- Job: cross member under the front or rear edge of a wheeled disinfection machine; it joins two castors to the frame.
- Datum: the middle of the member's length.
- Castors: at 213 mm to each side, an upright 18 mm spigot enters from below and reaches 29 mm above the underside. Its 26 mm shoulder bears on the underside.
- Frame: two lengthways rails, 30 x 30 mm, butt against one side at 218 mm from the middle. A 3 mm floor plate lies on top.
- Ends: closed by 2 mm plates, and 470 mm long over them.
- Load: up to 500 N on one castor when the machine rocks on two wheels. The wheel trails its swivel by 30 mm, in any direction.
- Environment: peroxide vapour and wet cleaning.
- 200 a year.

The castor's offset matters more than its weight: 500 N at 30 mm twists the spigot with 15 N m. A spigot held by one thin wall would bend that wall, so I want two walls well apart. Square tube, 30 x 30 x 2, gives them and matches the rails flush.

Each castor gets an 18.5 mm hole through both walls, 0.25 mm clear all round the spigot, which can then be welded above and below. With the holes taken out, the section modulus is about 900 mm³, so 15 N m along the beam gives 17 MPa. The rails meet the beam only 5 mm from the castors' centres, so the vertical load adds hardly any bending.

The tube is 304 for the peroxide. It is sawn to 466 mm, which leaves room for the two end plates, then drilled.

A 4 mm hole through the lower wall, at the middle of the beam's length, vents the tube. Without it, the end plates and both spigots, welded all round, would shut the tube, and the hot air in it would blow a pinhole through the last weld, which lets in peroxide and wash water. The hole stays open as a drain.

CAD program (build123d, mm):

```python
"""Base beam."""

from build123d import *

SHEET = 2
BASE_Z = 120
CHASSIS_Z = 150
BASE_W, BEAM_WALL, TUBE_R = 470, 2, 3
BEAM = CHASSIS_Z - BASE_Z
CASTOR_X = 213
SOCKET_SPIGOT = 18
VENT_D = 4
DOWN = (0, 0, -1)
RIGHT = (1, 0, 0)
REAR = (0, 1, 0)
SIDES = (-1, 1)
UNDER = (Align.CENTER, Align.CENTER, Align.MAX)


def at(point, way, x=None):
    """A place whose z points along way."""
    return Location(Plane(point, x or (RIGHT if abs(way[0]) < 0.9 else REAR), way))


def pierce(places, d, origin=Location(), depth=8):
    """Holes at these places of the product, in the piece that stands at origin."""
    with Locations([origin.inverse() * place * Pos(0, 0, 1) for place in places]):
        Cylinder(d / 2, depth + 1, align=UNDER, mode=Mode.SUBTRACT)


def square_tube(side, wall, length, plane):
    with BuildSketch(plane) as section:
        RectangleRounded(side, side, TUBE_R)
        RectangleRounded(side - 2 * wall, side - 2 * wall, TUBE_R - wall, mode=Mode.SUBTRACT)
    extrude(section.sketch, length)


BEAM_L = BASE_W - 2 * SHEET
SOCKET_HOLE = SOCKET_SPIGOT + 0.5

with BuildPart() as beam:
    square_tube(BEAM, BEAM_WALL, BEAM_L, Plane.YZ.offset(-BEAM_L / 2))
    pierce([at((i * CASTOR_X, 0, -BEAM / 2), DOWN) for i in SIDES], SOCKET_HOLE, depth=BEAM)
    pierce([at((0, 0, -BEAM / 2), DOWN)], VENT_D)  # through the lower wall only: lets out hot air at welding, then drains

result = beam.part
```
